Two swinging wheel carriers, one on each side of a hospital robot, turn on a common shaft that runs across the chassis; 300 shafts are needed a year. Measured from the robot's middle, two fixed posts grip it from 68.8 to 88.8 mm on each side. Outside them each carrier turns on plastic bushes of 15 mm bore, from 89 to 131 mm, followed by a 1 mm shim, and must not wander outward. The tyres' inner faces stand at 139.5 mm. On each side the floor pushes up with 160 N at 162 mm and 120 N at up to 152 mm, and a knock may triple that. The carriers swing by a few degrees, close to floors that are mopped daily, and there is no lubrication.

The bushes fix the diameter at 15 mm, so the first question is whether that is enough. Bending is greatest at a post's outer face: 160 × 73 + 120 × 63 gives 19 N m, or 58 MPa, and about 175 MPa in a knock. Stainless 303 bears that, resists mop water and cuts cleanly.

Ground bar already has the surface that dry plastic bushes want, so only the ends are machined. A groove 14.3 mm in diameter and 1.1 mm wide starts 132 mm from the middle on each side, right behind the shim, and takes a standard 15 mm circlip. The grooves lie outside the loaded length, so they don't weaken it. With a length of 270 mm, 1.9 mm of shaft remains beyond each groove, and the ends stay 4.5 mm clear of the tyres. Chamfers of 0.5 mm lead the shaft into the bushes.

CAD program (CadQuery, mm):

```python
"""Rocker shaft, on which the wheel carriers swing. It is drawn upright: z runs along the shaft, and z = 0 is the robot's middle."""

import cadquery as cq

ROCKER_X = 110
ROCKER_W = 40
SHAFT_D = 15
BUSH_T = 1
SHIM_T = 1
RING_GROOVE, RING_SLOT, SHAFT_L = 14.3, 1.1, 270  # for circlips DIN 471 15 x 1
RING_X = ROCKER_X + ROCKER_W / 2 + BUSH_T + SHIM_T

BREAK = 0.5  # chamfer on the shaft's two ends

ring = (
    cq.Workplane("XY", origin=(0, 0, RING_X))
    .circle((SHAFT_D + 2) / 2)
    .circle(RING_GROOVE / 2)
    .extrude(RING_SLOT)
)

shaft = (
    cq.Workplane("XY")
    .cylinder(SHAFT_L, SHAFT_D / 2)
    .edges("%CIRCLE")
    .chamfer(BREAK)
    .cut(ring)
    .cut(ring.mirror("XY"))
)

result = shaft
```
